Design the piece that joins a sliding handle rod to a valve stem. Datum: the valve body's top face and the stem's axis.

The stem is 11.95 mm round up to height 2, then a 9.4 mm square up to 14. A fixed sleeve with a 23.2 mm bore surrounds the hub to height 34.5.

The rod crosses the axis at height 25.5. Its shank is 9.9 mm. On the side away from the ball it has a 13.9 mm collar, whose back is 5 mm past the axis at rest. A spring of 13.6 mm outside diameter pushes on that back and needs 10.5 mm of length. A 10.8 mm step on the rod, ending 2 mm short of the axis on the ball's side, must stop the pull after 3.5 mm.

The hub carries 13 N m and must come off for service. A key reaches it through a hole in the sleeve at height 9, which lies on the side away from the ball when the handle is at half stroke. Quantity: 3,000 yearly.

Two bores lie at right angles in this piece, a square one for the stem and a stepped one for the rod. It is 304 bar, turned to 23 mm for a running fit in the sleeve.

The 9.5 mm socket is blind, so it is broached up into a 13.8 mm undercut, 3.5 mm high, where the chips break off. At the bottom a 13.5 mm recess clears the round stem. The hub rests on the stem's shoulder and stays 0.5 mm off the body, so it does not rub.

The cross bore is made from one side: 14 mm for collar and spring, to a floor 5.5 mm beyond the axis, then 10 mm as the rod's guide. That floor gives the spring its 10.5 mm and stops the rod's step after 3.5 mm. The guide is 6 mm long at its centre. Between the undercut and the cross bore 1.5 mm of steel remains.

An M6 hole at height 9 takes a set screw that bears on the stem's square and holds the hub down.

The model, in FreeCAD:

```python
"""Hub."""

import FreeCAD as App
import Part
from FreeCAD import Vector

FLAT = 36
STEM_TOP = 50
SQUARE = 9.5
SQUARE_L = 12
ROD_Z, SCREW_Z = 25.5, 9
HUB_D, HUB_GAP, HUB_TOP, HUB_CHAMFER = 23, 0.5, 35, 0.5
SPIGOT_D, SPIGOT_TOP, SOCKET_TOP = 13.5, STEM_TOP - SQUARE_L - FLAT, 13.5
PILOT_D, PILOT_TOP, UNDERCUT_D = 9.7, 17, 13.8  # the broach runs out into the undercut and its chips fall free
CAVITY_D, CAVITY_FLOOR = 14, -5.5
GUIDE_D = 10
SCREW_D = 6

section = [
    (SPIGOT_D / 2, HUB_GAP),
    (HUB_D / 2 - HUB_CHAMFER, HUB_GAP), (HUB_D / 2, HUB_GAP + HUB_CHAMFER),
    (HUB_D / 2, HUB_TOP - HUB_CHAMFER), (HUB_D / 2 - HUB_CHAMFER, HUB_TOP),
    (0, HUB_TOP), (0, PILOT_TOP),
    (UNDERCUT_D / 2, PILOT_TOP), (UNDERCUT_D / 2, SOCKET_TOP),
    (PILOT_D / 2, SOCKET_TOP), (PILOT_D / 2, SPIGOT_TOP),
    (SPIGOT_D / 2, SPIGOT_TOP),
]
profile = Part.makePolygon([Vector(0, y, z) for y, z in section + section[:1]])
hub = Part.Face(profile).revolve(Vector(0, 0, 0), Vector(0, 0, 1), 360)

hub = hub.cut(Part.makeBox(SQUARE, SQUARE, SOCKET_TOP, Vector(-SQUARE / 2, -SQUARE / 2, 0)))

X = Vector(1, 0, 0)
cavity = Part.makeCylinder(CAVITY_D / 2, HUB_D, Vector(CAVITY_FLOOR, 0, ROD_Z), X)
guide = Part.makeCylinder(GUIDE_D / 2, HUB_D, Vector(-HUB_D, 0, ROD_Z), X)
screw = Part.makeCylinder(SCREW_D / 2, HUB_D, Vector(0, 0, SCREW_Z), X)
hub = hub.cut(cavity).cut(guide).cut(screw).removeSplitter()

result = hub
Part.show(result)
```
